This plate carries two upright gearmotors that spin a floor scrubber's pads below it. Datum: the left disc's axis; x rearward, y right, mm. The right axis is at (-85, 300).

- Gearmotors, 7 kg and 30 N m peak each, stand on top: 39.7 mm spigot on each axis; M8 threads 34 and 104 from it and 32 to either side, along (-40, 88) from the left axis and (40, -88) from the right.
- Lift bracket, 130 wide, which carries the whole 20 kg deck: M8 at (45, 120) and (45, 180).
- Posts, M6: (-63, -118), (-201, 367), (82, -74), (11, 375), (11, -154), (-157, 436).
- Brass water nozzles with M10 studs 5 mm long: (64, 0), (-33, 337).
- Openings of at least 40 mm at (-49, -92) and (-175, 352).
- The cover's inside is 178 mm from each axis.
- Always wet, often with alkaline detergent. 400 a year.

A flat plate can hold all of this, and a laser cuts the outline and every hole in one run, so the two disc axes stay true to each other. Only the two nozzle seats are tapped afterwards.

I use 6 mm aluminium 5052 and leave it bare. Water alone does it little harm; whether the detergent attacks it must be tested. An M10 stud of 5 mm gets about three turns, enough for a hose tail. Wet brass corrodes the aluminium it touches, so the nozzles must go in with sealant on stud and seat, to keep water out of those few turns. Bending is slight: the deck's 196 N, centred about 88 mm ahead of the bracket's bolts, makes 17 N m. If the bracket's 130 mm of plate takes it all, that is 22 MPa.

The outline follows both discs at 166 mm radius, 12 mm inside the cover. That leaves 8.7 mm of metal outside the outermost post holes. The rear is cut straight at x 90, 5 mm from the nearest post hole, with a shallow notch in the middle. The spigot holes are 40 mm and centre the gearboxes; the bolt holes, at 9 mm, only clamp.

The model, in CadQuery:

```python
"""Deck plate, drawn where it sits in the machine: the brief's datum, the left disc's axis, is at x -290, y -150 here, and the underside at z 110."""

import math
import cadquery as cq

SIDES = (-1, 1)
CLEARANCE = {3: 3.4, 4: 4.5, 5: 5.5, 6: 6.6, 8: 9}
DISCS = [(-290, -150), (-375, 150)]  # staggered, so that the two tracks overlap
MOTORS = [(-330, -62), (-335, 62)]
DECK_CENTRE = tuple((a + b) / 2 for a, b in zip(*DISCS))
DECK_SKEW = math.degrees(math.atan2(DISCS[0][0] - DISCS[1][0], DISCS[1][1] - DISCS[0][1]))
PLATE_Z, PLATE_T, PLATE_R, PLATE_END = 110, 6, 166, -200
PLATE_TOP = PLATE_Z + PLATE_T
GEARBOX_BOLTS = (70, 64)
HATCH_R = 104
HATCH_ANGLE = 46
HATCH_TAB = 30
BUMPER_R = 154
BUMPER_ANGLES = (274, 118)
ARM_X = -85
ARM_LENGTH = 160


def on_disc(k, radius, angle, across=0):
    """The point at radius along a ray from disc k's axis, and across to its left."""
    a = math.radians(angle)
    x, y = DISCS[k]
    return (
        x + radius * math.cos(a) - across * math.sin(a),
        y + radius * math.sin(a) + across * math.cos(a),
    )


MOTOR_ANGLES = [math.degrees(math.atan2(motor[1] - disc[1], motor[0] - disc[0])) for disc, motor in zip(DISCS, MOTORS)]
HATCH_ANGLES = [180 + DECK_SKEW - s * HATCH_ANGLE for s in SIDES]
HATCHES = [on_disc(k, HATCH_R, angle) for k, angle in enumerate(HATCH_ANGLES)]
BUMPERS = [on_disc(k, BUMPER_R, angle) for k, angle in enumerate(BUMPER_ANGLES)]
NOZZLES = [on_disc(k, 64, angle) for k, angle in enumerate((0, 35))]
NOZZLE_D = 10
GEARBOX_BOLT_PLACES = [
    on_disc(k, x, angle, s * GEARBOX_BOLTS[1] / 2)
    for k, angle in enumerate(MOTOR_ANGLES)
    for x in (34, 34 + GEARBOX_BOLTS[0])
    for s in SIDES
]
DECK_BRACKET_BOLTS = [(ARM_X - ARM_LENGTH, s * 30) for s in SIDES]
HATCH_HOLES = [on_disc(k, HATCH_R + HATCH_TAB, angle) for k, angle in enumerate(HATCH_ANGLES)]
COVER_HOLES = [on_disc(0, 110, -42), on_disc(1, 122, 38)]
POST_FEET = [*HATCH_HOLES, *COVER_HOLES, *BUMPERS]

beyond_end = (
    cq.Workplane("XY", origin=(PLATE_END, 0, PLATE_Z))
    .box(-PLATE_END, 800, PLATE_T, centered=(False, True, False))
)

notch_x = ARM_X - ARM_LENGTH + 24
arm_notch = (
    cq.Workplane("XY", origin=(notch_x, 0, PLATE_Z))
    .box(-notch_x, 144, PLATE_T, centered=(False, True, False))
    .edges("|Z and <X")
    .fillet(8)
)

plate = (
    cq.Workplane("XY", origin=(*DECK_CENTRE, PLATE_Z))
    .slot2D(math.dist(*DISCS) + 2 * PLATE_R, 2 * PLATE_R, 90 + DECK_SKEW)
    .extrude(PLATE_T)
    .cut(beyond_end)
    .cut(arm_notch)
)

result = (
    plate.copyWorkplane(cq.Workplane("XY", origin=(0, 0, PLATE_TOP)))
    .pushPoints(DISCS).hole(40)
    .pushPoints(GEARBOX_BOLT_PLACES).hole(CLEARANCE[8])
    .pushPoints(POST_FEET).hole(CLEARANCE[6])
    .pushPoints(DECK_BRACKET_BOLTS).hole(CLEARANCE[8])
    .pushPoints(NOZZLES).hole(NOZZLE_D)
    .pushPoints(HATCHES).hole(44)
)
```
